At each end of a bag gripper, an air cylinder pushes against a bar between two rails. That bar is your part; 600 a year.

The datum is the middle of its top face. The rails lie on top, 40 mm wide and centred 142 mm to each side; each has two M8 threads, 15 mm before and behind the bar's centreline. Two steel brackets, 8 mm thick and 52 mm long at the foot, stand on the bar with their middles 43 mm to each side. They carry the cylinder's trunnions 96 mm above the face, and their holes must stay in line.

The cylinder pushes with up to 1,950 N along the rails, several hundred times an hour.

The push acts 96 mm above the bar, so it twists the bar more than it bends it. About the bar's middle the torque is 1,950 x 0.106 = 207 N m, half of it toward each rail.

A flat steel bar 60 mm wide and 20 mm thick takes that at 16 MPa in shear and gives about 0.1 mm at the trunnions. Bending along the push adds 8 MPa. Such low stresses suit a load that comes back with every sack. The 60 mm width also leaves 4 mm in front of and behind each bracket's foot for the weld.

I choose S235 because the brackets can be welded straight to it, and their holes are then reamed in line.

The bar is sawn to 324 mm, flush with the rails' outer faces. Four 9 mm holes, drilled in a jig, let the M8 screws find the rails' threads. It is painted together with its brackets.

The part in FreeCAD (millimetres):

```python
"""End bar. Its length runs along z and y points up. The origin is the middle of the bar, so the brief's datum, the middle of the top face, lies at y = 10."""

import FreeCAD as App
import Part
from FreeCAD import Vector

CLEAR = {3: 3.4, 4: 4.5, 5: 5.5, 6: 6.6, 8: 9, 10: 11, 12: 13.5, 16: 17.5, 20: 22}
LEFT = Vector(0, 1, 0)

SIDE_X = 162
RAIL_W = 40
RAIL_X = SIDE_X - RAIL_W / 2
END_SCREW_Y = (-15, 15)
END_BAR = (60, 20, 2 * SIDE_X)
w, h, length = END_BAR

piece = Part.makeBox(w, h, length, Vector(-w / 2, -h / 2, -length / 2))
holes = [
    Part.makeCylinder(CLEAR[8] / 2, h + 2, Vector(y, -h / 2 - 1, s * RAIL_X), LEFT)
    for s in (-1, 1)
    for y in END_SCREW_Y
]

result = piece.cut(holes)
Part.show(result)
```
